Behind each sprung bumper pin of a robot, a microswitch must be held pressed at rest and released as soon as the pin is pushed in. The part sits on the pin's inner end, which is 9.8 mm across, has an M5 thread on its axis and lies level with the end of the guide bush. The bush is 16 mm outside and 10 mm inside, and the part must also keep the pin from coming out of it against up to 30 N of spring force. Measured from the pin's axis, the switch's 2 mm plunger stands 23.2 mm up and 2.5 mm to one side, and is fully pressed when its tip is level with the bush's end. The pin moves 8 mm inward, away from the plunger. Damp air reaches the part; 600 are needed a year.

Both jobs happen in one plane, the end of the bush, so a flat plate does them. I laser-cut it from 2 mm stainless 304 and tumble it, so no coating can wear off where it meets bush and plunger.

It is 18 mm wide, which covers the 16 mm bush all round and makes it the pin's outward stop. It reaches 27 mm up from the axis, 2.8 mm past the plunger's edge, and 9 mm down. The corners are rounded to 4 mm.

One 5.5 mm hole takes the M5 screw. Nothing but that screw's clamping keeps the plate from turning, so the width matters again: the plate can be more than 10° out and still cover the plunger.

The model, in build123d:

```python
"""Switch flag. The origin is on the pin's axis at the bush's outer end, 28 mm from the inner end that the plate lies on; z points outward along the pin, y is up."""

from build123d import *

CUT = Mode.SUBTRACT
CLEAR = {2: 2.4, 3: 3.4, 4: 4.5, 5: 5.5, 6: 6.6, 8: 9}
BUSH_L = 28


def outline(points, plane=Plane.XY):
    """A closed sketch through the points; a third number rounds that corner."""
    if sum(a[0] * b[1] - b[0] * a[1] for a, b in zip(points, points[1:] + points[:1])) < 0:
        points = points[::-1]
    with BuildSketch(plane) as sketch:
        Polygon(*[p[:2] for p in points], align=None)
        for x, y, radius in [p for p in points if len(p) == 3]:
            fillet(sketch.vertices().sort_by_distance((x, y, 0))[0], radius)
    return sketch.sketch


def prism(points, start, end, plane=Plane.XY, mode=Mode.ADD):
    extrude(outline(points, plane.offset(start)), amount=end - start, dir=plane.z_dir, mode=mode)


def rounds(places, d, start, end, mode=Mode.ADD):
    """Cylinders along the z of each place."""
    with Locations(*[place * Pos(0, 0, (start + end) / 2) for place in places]):
        Cylinder(d / 2, abs(end - start), mode=mode)


def disc(d, start, end, mode=Mode.ADD):
    rounds([Location()], d, start, end, mode)


with BuildPart() as flag:
    prism([(-9, -9, 4), (9, -9, 4), (9, 27, 4), (-9, 27, 4)], -BUSH_L - 2, -BUSH_L)
    disc(CLEAR[5], -BUSH_L - 2, -BUSH_L, CUT)

result = flag.part
```
